Vanes drive this shaft, which turns a grapple and carries two oil lines. Heights run from its lower end, angles about its axis.

- Tool flange: 60 mm bore, up to 50. A 16 mm wedge bears at height 18, 23 mm from the axis, at 113°.
- Bushes: 60 mm bore at 72 to 97; 40 mm at 186 to 206.
- Seals: 60 mm at 61 to 69; 45 mm at 159 and 172.
- Motor chamber: 104 to 148, cam radius 46.25 to 58. Thrust rings bear on both rotor faces.
- Eight vanes, 6.15 thick, 22 deep. Under each, two 5.8 mm springs, 11 mm either side of mid-height, enter 6.5 mm deep notches; pressed length 11.95.
- G3/8 ports: end face, 10 mm off-axis at 90°; side, height 28, at 270°. Their oil leaves at 165.5 and 182.5; the latter also fills the closed housing above.

Loads: 900 N m, 250 bar, 36 kN at the lower bush. We need 300 a year.

Torque, bending and oil all pass through the same 60 mm, so rotor, shaft and swivel are one piece. It is turned from quenched and tempered 42CrMo4 bar, slotted and drilled, gas-nitrided 0.4 mm deep with its threads masked, then ground, by at most 0.05 mm a side, where it runs in bushes, seals and vanes. Induction would not harden the slots' walls, as they are nearly 25 mm deep and only 6.2 mm apart.

The rotor is 92 mm across, 0.25 clear of the cam, so only the vanes touch it. A vane standing 12 mm out takes 12 × 44 × 25 MPa = 13 kN and bends the tooth behind it. The slots therefore have R3 round roots, with about 12 mm of steel between neighbours. They run 6 mm past the rotor, to end beyond the relief necks. At 6.2 mm wide they give the vanes 0.05 of play. Spring seats go 2.5 mm below the slot floors.

Two 10.5 mm oilways run the full length, each with its port below and a radial 6 mm outlet above. One is plugged on top; the other below, as its top opens into its own oil.

CAD program (CadQuery, mm):

```python
"""Rotor shaft. Rotor, output shaft and oil swivel in one."""

import math

import cadquery as cq

G38 = 16.662
G38_CORE = 15.25
PORT_THREAD, PORT_DEPTH, PORT_FACE = 12.5, 17, 25
OILWAY, FEED_HOLE = 10.5, 6
PLUG_D = 12
PLUG_THREAD = 12.5
TOP_Z = 550
BAND_H = 36
BAND_Z = 662
WEDGE_WAY = 200
WEDGE_Z = 22
SIDE_PORT_Z = 32
SHAFT_D, SWIVEL_D, SPIGOT_D, ROTOR_D, SHAFT_RISE, JOURNAL_PLAY = 60, 45, 40, 92, 4, 0.04
SWIVEL_END = 31.5
SPIGOT_AT = 36
SPIGOT_END = 62
SPIGOT_FEED = 38.5
NECK_DEPTH, NECK_R, NECK_AT = 1, 1.5, 1.7  # a round relief on each side of the rotor; it also joins the slots under the vanes
END_PLAY = 0.025
RECESS = 4
VANES = 8
VANE_T = 6.2
SLOT_FLOOR, SLOT_RUNOUT, SLOT_ROOT = 21.3, 6, 3  # the slots have round roots, as the rotor's teeth bend at every lobe, and end beyond the necks
SPRING_HOLE = 6
SPRING_SEAT = 2.5
SPRING_ROWS = (-11, 11)
SHAFT_PORT_R = 27
SHAFT_OILWAY_Y = 10
CLOSE_PORT = (36, 21.5, 21.5)
WEDGE_D = 16
WEDGE_TAPER = 3
WEDGE_FLAT = 23
STATOR_Z, STATOR_H = BAND_Z - RECESS, BAND_H + 2 * RECESS
TOP_COVER_Z = BAND_Z + BAND_H
SHAFT_Z = TOP_Z + SHAFT_RISE
ROTOR_LOW, ROTOR_HIGH = STATOR_Z + END_PLAY - SHAFT_Z, STATOR_Z + STATOR_H - END_PLAY - SHAFT_Z
COVER_ON_SHAFT = TOP_COVER_Z - SHAFT_Z
SHAFT_L = COVER_ON_SHAFT + SPIGOT_END
ROTOR_MID = (ROTOR_LOW + ROTOR_HIGH) / 2
NECKS = ((SHAFT_D - 2 * NECK_DEPTH, ROTOR_LOW - NECK_AT), (SWIVEL_D - 2 * NECK_DEPTH, ROTOR_HIGH + NECK_AT))
WEDGE_FLAT_WAY = WEDGE_WAY - 90 + WEDGE_TAPER
SHAFT_FEEDS = ((90, COVER_ON_SHAFT + CLOSE_PORT[2]), (270, COVER_ON_SHAFT + SPIGOT_FEED))
VANE_PITCH = 360 / VANES
VANE_ANGLES = [(k + 0.5) * VANE_PITCH for k in range(VANES)]


def half_section(outside):
    """The outline that a turned piece is revolved from; the list holds (diameter, z) with z rising."""
    points = [(0, outside[0][1]), *[(d / 2, z) for d, z in outside], (0, outside[-1][1])]
    return cq.Workplane("XZ").polyline(points).close()


def radial(angle, radius, height):
    """A plane on a round piece whose z points outward."""
    c, s = math.cos(math.radians(angle)), math.sin(math.radians(angle))
    return cq.Plane(origin=(radius * c, radius * s, height), xDir=(0, 0, -1), normal=(c, s, 0))


def make_port(face_depth=4):
    """A G3/8 port below z = 0, with its spot face above."""
    section = half_section([(G38_CORE, -PORT_DEPTH), (G38_CORE, -PORT_THREAD), (G38, -PORT_THREAD), (G38, 0), (PORT_FACE, 0), (PORT_FACE, face_depth)])
    return section.revolve(360, (0, 0, 0), (0, 1, 0))


JOURNAL_D, SWIVEL_JOURNAL_D, SPIGOT_JOURNAL_D = (d - JOURNAL_PLAY for d in (SHAFT_D, SWIVEL_D, SPIGOT_D))
SHAFT_OUTSIDE = [(JOURNAL_D - 2, 0), (JOURNAL_D, 2), (JOURNAL_D, ROTOR_LOW), (ROTOR_D, ROTOR_LOW), (ROTOR_D, ROTOR_HIGH), (SWIVEL_JOURNAL_D, ROTOR_HIGH),
                 (SWIVEL_JOURNAL_D, COVER_ON_SHAFT + SWIVEL_END), (SPIGOT_JOURNAL_D, COVER_ON_SHAFT + SPIGOT_AT), (SPIGOT_JOURNAL_D, SHAFT_L - 2), (SPIGOT_JOURNAL_D - 2, SHAFT_L)]


def make_vane_slot():
    """The room of one slot, from its round root outward along z."""
    return (
        cq.Workplane("XY")
        .box(ROTOR_HIGH - ROTOR_LOW + 2 * SLOT_RUNOUT, VANE_T, ROTOR_D / 2, centered=(True, True, False))
        .edges("|Z or <Z")
        .fillet(SLOT_ROOT)
    )


slot = make_vane_slot().val()
port = make_port().val()

part = half_section(SHAFT_OUTSIDE).revolve(360, (0, 0, 0), (0, 1, 0))

for d, z in NECKS:
    part = part.cut(cq.Workplane("XZ").moveTo(d / 2 + NECK_R, z).circle(NECK_R).revolve(360, (0, 0, 0), (0, 1, 0)))

for angle in VANE_ANGLES:
    floor = radial(angle, SLOT_FLOOR, ROTOR_MID)
    part = part.cut(slot.moved(cq.Location(floor)))
    springs = (
        cq.Workplane(floor)
        .workplane(offset=SLOT_ROOT)
        .pushPoints([(row, 0) for row in SPRING_ROWS])
        .circle(SPRING_HOLE / 2)
        .extrude(-SLOT_ROOT - SPRING_SEAT)
    )
    part = part.cut(springs)

part = part.cut(
    cq.Workplane("XY").pushPoints([(0, SHAFT_OILWAY_Y), (0, -SHAFT_OILWAY_Y)]).circle(OILWAY / 2).extrude(SHAFT_L)
)
for y, z in ((-SHAFT_OILWAY_Y, 0), (SHAFT_OILWAY_Y, SHAFT_L - PLUG_THREAD)):
    part = part.cut(cq.Workplane("XY", origin=(0, y, z)).circle(PLUG_D / 2).extrude(PLUG_THREAD))

for mouth in (
    cq.Plane(origin=(0, SHAFT_OILWAY_Y, 0), xDir=(1, 0, 0), normal=(0, 0, -1)),
    radial(270, SHAFT_PORT_R, SIDE_PORT_Z - SHAFT_RISE),
):
    part = part.cut(port.moved(cq.Location(mouth)))

for angle, z in SHAFT_FEEDS:
    part = part.cut(cq.Workplane(radial(angle, SHAFT_OILWAY_Y, z)).circle(FEED_HOLE / 2).extrude(SWIVEL_D / 2))

part = part.cut(
    cq.Workplane(radial(WEDGE_FLAT_WAY, WEDGE_FLAT, WEDGE_Z - SHAFT_RISE)).rect(WEDGE_D, SHAFT_D).extrude(SHAFT_D)
)

result = part
```
